Each of the two hangers that carry a child's tricycle's rear axle needs a brace, so that it cannot rock or fold under the wooden deck. Heights count from the axle's centre, fore-and-aft distances from the hanger's centreline, inboard distances from its inner face.

The hanger is a flat upright 25 mm wide, with 5.3 mm holes at heights 22 and 40 mm. The deck's underside is at 98 mm. It has two pilot holes, 2.8 mm wide and 14 mm deep, 25 mm inboard and 44 mm ahead of and behind the centreline. The hanger's own foot runs inboard under the deck, 12.5 mm to each side of the centreline; stay clear of it, and of the turning 14 mm axle.

The drive pushes and pulls the hangers fore and aft at axle height, with up to 315 N on the one beside the driven wheel. Outdoor use. We need 600 a year.

A push of 315 N, 98 mm below the deck, tries to rock the hanger on its narrow foot. Feet 88 mm apart turn that into 315 × 98 / 88 = 351 N of pull at one screw, so the brace spreads from the hanger to both pilot holes.

It is one piece of 4 mm mild steel: a flat root on the hanger's inner face, and two curved legs that end in 16 mm straps, bent inboard under the deck. One plate needs no welding. It is laser cut and bent on a brake, with an inside radius of 4 mm, equal to the thickness.

Two 5 mm rivets hold the root; their 5.3 mm holes leave room for paint. The toes take 4 mm countersunk wood screws from below. The legs straddle the hanger's foot with 23.5 mm to spare on each side. The root stops 13 mm above the axle's centre, 6 mm clear of the bar. Nothing runs on the brace, so it is painted all over.

CAD program (CadQuery, mm):

```python
"""Brace.

x counts outward from the tricycle's middle, with the hanger's inner face at HANGER_Y;
y runs fore and aft from the hanger's centreline, and z up from the axle's centre.
"""

import cadquery as cq

DECK_Z = 98
SCREW_HOLE = 4.3
SCREW_SINK = 8
RIVET_HOLE = 5.3
HANGER_Y = 95
HANGER_RIVETS = (22, 40)
BRACE_W, BRACE_T, BRACE_R = 16, 4, 4
BRACE_X, BRACE_KNEE = 44, 80
BRACE_ROOT, BRACE_LOW, BRACE_CROTCH = 8, 13, 48
BRACE_OUTER_R, BRACE_INNER_R = 90, 40
BRACE_SCREW_Y, BRACE_TOE_Y = 70, 60


def strap():
    """A flat bar, BRACE_W wide along y, bent from the knee to the toe under the deck."""
    bend = BRACE_R + BRACE_T  # outside radius
    return (
        cq.Workplane("XZ")
        .moveTo(HANGER_Y - BRACE_T, BRACE_KNEE)
        .lineTo(HANGER_Y, BRACE_KNEE)
        .lineTo(HANGER_Y, DECK_Z - bend)
        .radiusArc((HANGER_Y - bend, DECK_Z), -bend)
        .lineTo(BRACE_TOE_Y, DECK_Z)
        .lineTo(BRACE_TOE_Y, DECK_Z - BRACE_T)
        .lineTo(HANGER_Y - bend, DECK_Z - BRACE_T)
        .radiusArc((HANGER_Y - BRACE_T, DECK_Z - bend), BRACE_R)
        .close()
        .extrude(BRACE_W / 2, both=True)
    )


def brace_lyre():
    """The brace's two curved legs, up to their straight ends."""
    outer, inner = BRACE_X + BRACE_W / 2, BRACE_X - BRACE_W / 2
    return (
        cq.Workplane("YZ", origin=(HANGER_Y - BRACE_T, 0, 0))
        .moveTo(outer, BRACE_KNEE)
        .radiusArc((BRACE_ROOT, BRACE_LOW), BRACE_OUTER_R)
        .lineTo(-BRACE_ROOT, BRACE_LOW)
        .radiusArc((-outer, BRACE_KNEE), BRACE_OUTER_R)
        .lineTo(-inner, BRACE_KNEE)
        .radiusArc((0, BRACE_CROTCH), -BRACE_INNER_R)
        .radiusArc((inner, BRACE_KNEE), -BRACE_INNER_R)
        .close()
        .pushPoints([(0, z) for z in HANGER_RIVETS])
        .circle(RIVET_HOLE / 2)
        .extrude(BRACE_T)
    )


# the screws' heads sit in the underside of the toes
underside = cq.Plane(
    origin=(BRACE_SCREW_Y, 0, DECK_Z - BRACE_T), xDir=(1, 0, 0), normal=(0, 0, -1)
)

result = (
    brace_lyre()
    .union(strap().translate((0, BRACE_X, 0)))
    .union(strap().translate((0, -BRACE_X, 0)))
    .copyWorkplane(cq.Workplane(underside))
    .pushPoints([(0, BRACE_X), (0, -BRACE_X)])
    .cskHole(SCREW_HOLE, SCREW_SINK, 90)
)
```
